Design the standing axle of a hub-motor wheel. Datum: the tyre's middle plane, outward positive.

- Outer bearing 12 x 28 x 8, from 21 to 29. A shim, 12.1 x 16 and nominally 0.5 thick, goes inboard of it, with 0.05 end float. The hub's floor is at 29.6.
- Inner bearing 17 x 30 x 7, from -20.5 to -13.5; it pushes outward against the axle.
- Stator carrier, 16 bore, from 4 to 16: pressed on, with a 5 x 5 x 10 key centred at 10 and a 16 x 1 circlip outside it.
- The frame grips two flat faces 14 apart in a slot 17.1 wide, from -25 to -53, square to the key's direction.
- Two motor leads, 4.5 and 3 across, come from the inboard end and emerge between bearing and carrier: one on the key's side, one opposite. The thicker one splits into three 1.6 cores side by side.

Load: 260 N radial, 182 N sideways at radius 70, 9 N m torque. 1600 a year.

Everything here is round except flats, keyway and lead exit, so the axle is turned from C45 and then milled. The steel is blackened against rust.

Diameters fall from a 20 mm collar: inward to 17 for the inner bearing, outward to 16 for the carrier and 12 for the outer bearing. The collar's two shoulders stop the inner bearing at -13.5 and the carrier at 4. The step at 20.45 leaves room for shim and end float. The tip ends at 28, 1.6 short of the hub.

An 8.5 bore takes both leads side by side. It stops near 0, so the carrier seat and the 12 mm journal stay solid. A slot 5.5 wide from -13 to 3 cuts through both sides, one for each lead; three cores take 5.0.

The flats carry most: 260 x 25 + 182 x 70 is 19.2 N m, and 386 mm³ remain round the bore, so 50 MPa. That leaves ample room for knocks.

CAD program (build123d, mm):

```python
"""Axle."""

import math
from build123d import *

SIDES = (1, -1)  # the flats: on the key's side and opposite
HUB_BACK = -18
HUB_RECESS = (88, 21)
OUTER_BEARING = (12, 28, 8)
INNER_BEARING = (17, 30, 7)
JOURNAL_PLAY, SHIM, END_FLOAT = 0.01, (12.1, 16, 0.5), 0.05  # the standing inner rings slide on g6 journals
TIP_SHORT = 1  # the axle ends inside the 6001, 1.6 from the hub's floor
COVER_SPIGOT = 4.5
COVER_FACE = HUB_BACK + COVER_SPIGOT
CARRIER_Z = (4, 16)
CARRIER_SEAT = 16
CARRIER_FIT = 0.035
CIRCLIP, CIRCLIP_GROOVE = (15.2, 19.6, 1), 1.1  # DIN 471 16 x 1
AXLE_END, AXLE_FLATS, AXLE_AF, AXLE_COLLAR, AXLE_BORE = -50, -25, 14, 20, 8.5
WIRE_SLOT = (-13, 3, 5.5)
KEY = 5
KEY_L = 10
KEY_SEAT = 3
HANGING = (Align.CENTER, Align.CENTER, Align.MAX)


def tan(degrees):
    return math.tan(math.radians(degrees))


def polygon(points):
    area = sum(a[0] * b[1] - b[0] * a[1] for a, b in zip(points, points[1:] + points[:1]))
    with BuildSketch() as shape:
        Polygon(*(points if area > 0 else points[::-1]), align=None)
    return shape.sketch


def rectangle(x0, x1, y0, y1):
    return [(x0, y0), (x1, y0), (x1, y1), (x0, y1)]


def turned(profile):
    """A solid of revolution about z from (radius, z) corners."""
    with BuildPart() as solid:
        with BuildSketch(Plane.XZ):
            add(polygon(profile))
        revolve(axis=Axis.Z)
    return solid.part


def ring(bore, outside, z0, z1):
    return turned(rectangle(bore / 2, outside / 2, z0, z1))


AXLE_TIP = HUB_RECESS[1] + OUTER_BEARING[2] - TIP_SHORT
AXLE_STEP = HUB_RECESS[1] - END_FLOAT - SHIM[2]
BORE_END = WIRE_SLOT[1] - 3
KEY_Z = sum(CARRIER_Z) / 2


def axle_profile():
    journal, shank = ((bearing[0] - JOURNAL_PLAY) / 2 for bearing in (OUTER_BEARING, INNER_BEARING))
    seat, collar, step = (CARRIER_SEAT + CARRIER_FIT) / 2, AXLE_COLLAR / 2, AXLE_STEP
    return [(0, AXLE_TIP), (journal - 0.5, AXLE_TIP), (journal, AXLE_TIP - 0.5), (journal, step), (seat - 0.5, step), (seat, step - 1),
            (seat, CARRIER_Z[0]), (collar, CARRIER_Z[0]), (collar, COVER_FACE), (shank, COVER_FACE), (shank, AXLE_END + 0.5), (shank - 0.5, AXLE_END)]


r = AXLE_BORE / 2
with BuildPart() as axle:
    add(turned([*axle_profile(), (r + 0.5, AXLE_END), (r, AXLE_END + 0.5), (r, BORE_END), (0, BORE_END + r * tan(31))]))
    add(ring(CIRCLIP[0], AXLE_COLLAR, CARRIER_Z[1], CARRIER_Z[1] + CIRCLIP_GROOVE), mode=Mode.SUBTRACT)
    with Locations(*[(s * (AXLE_AF / 2 + 5), 0, AXLE_FLATS) for s in SIDES]):
        Box(10, AXLE_COLLAR, 40, align=HANGING, mode=Mode.SUBTRACT)
    with BuildSketch(Plane.YZ):  # the leads leave the bore here
        with Locations((0, sum(WIRE_SLOT[:2]) / 2)):
            SlotOverall(WIRE_SLOT[1] - WIRE_SLOT[0], WIRE_SLOT[2], rotation=90)
    extrude(amount=AXLE_COLLAR, both=True, mode=Mode.SUBTRACT)
    with BuildSketch(Plane.YZ.offset(CARRIER_SEAT / 2 - KEY_SEAT)):
        with Locations((0, KEY_Z)):
            SlotOverall(KEY_L, KEY, rotation=90)
    extrude(amount=KEY, mode=Mode.SUBTRACT)

result = axle.part
```
